The motor needs a plate that shows its electrical ratings for as long as it runs. It sits on the side of the sealed case, a cylinder 111 mm in diameter and 118 mm long. Measure from the case's front edge. A round label begins 78 mm behind that edge, on the same centre line. Two ribs run along the case, their faces 13.8 mm to each side of the centre line, with 1 mm root radii. The text wants all the area it can get. The surface gets hot, and operators wipe it with ink solvent. Nothing loads the plate, but no edge may lift or catch a cloth. We need 400 a year.

Ink solvent attacks many plastic labels, so the plate is metal, and thin soft aluminium follows a curve without pulling at its glue. I cut the plate from 0.3 mm 1050 sheet and roll it to the 111 mm of the case, so it lies flat before the adhesive sets.

It is 77 mm long, which uses the 78 mm between the case's edge and the label. Round the curve it measures 25 mm. That leaves about 1.4 mm to each rib face, just enough to clear the root radii; a wider plate would ride up on them and lift. The corners are rounded by 1.5 mm so that a cloth doesn't catch. Glue holds it, so the sealed case needs no holes.

Ratings printed in ink could wipe off with the solvent, so they are engraved, 0.05 mm deep, which leaves 0.25 mm of metal under them. Two lines of 5 mm type give three phases, 230 V, 7 A, 3.7 N m, insulation class F and IP65, and read from the case's front edge to the rear. They are cut while the sheet is still flat, and any burr is rubbed off then, so that it can't catch a cloth.

The model, in build123d:

```python
"""Rating plate.

The origin is on the case's axis, at the middle of the plate's length, not at the case's front edge.
Z runs along the case, and the plate faces +X.
"""

import math
from build123d import *

SQUARE = 115
SHELL_D = 111
PLATE_L = 77
PLATE_W = 25
PLATE_T = 0.3
PLATE_R = 1.5
RATINGS = ("3~  230 V  7 A", "3.7 N m  Class F  IP65")
LETTER_SIZE = 5
LETTER_DEEP = 0.05  # engraved while the sheet is flat
LINE_PITCH = 10


def curved_plate(diameter, outline):
    """A thin plate that lies on a round of that diameter, about +x; outline: as seen from there."""
    with BuildPart() as plate:
        Cylinder(diameter / 2 + PLATE_T, 2 * SQUARE)
        Cylinder(diameter / 2, 2 * SQUARE, mode=Mode.SUBTRACT)
        extrude(outline, amount=diameter, mode=Mode.INTERSECT)
    return plate.part


def chord(diameter, arc):
    return (diameter + PLATE_T) * math.sin(arc / diameter)


with BuildSketch(Plane.YZ) as outline:
    RectangleRounded(chord(SHELL_D, PLATE_W), PLATE_L, PLATE_R)

with BuildSketch(Plane.YZ) as ratings:  # they read along +Z, with the first line towards -Y, which is up on the motor
    for across, line in zip((-LINE_PITCH / 2, LINE_PITCH / 2), RATINGS):
        with Locations((across, 0)):
            Text(line, LETTER_SIZE, rotation=90)

with BuildPart() as engraving:
    extrude(ratings.sketch, amount=SHELL_D, dir=(1, 0, 0))
    Cylinder(SHELL_D / 2 + PLATE_T - LETTER_DEEP, 2 * SQUARE, mode=Mode.SUBTRACT)

result = curved_plate(SHELL_D, outline.sketch) - engraving.part
```
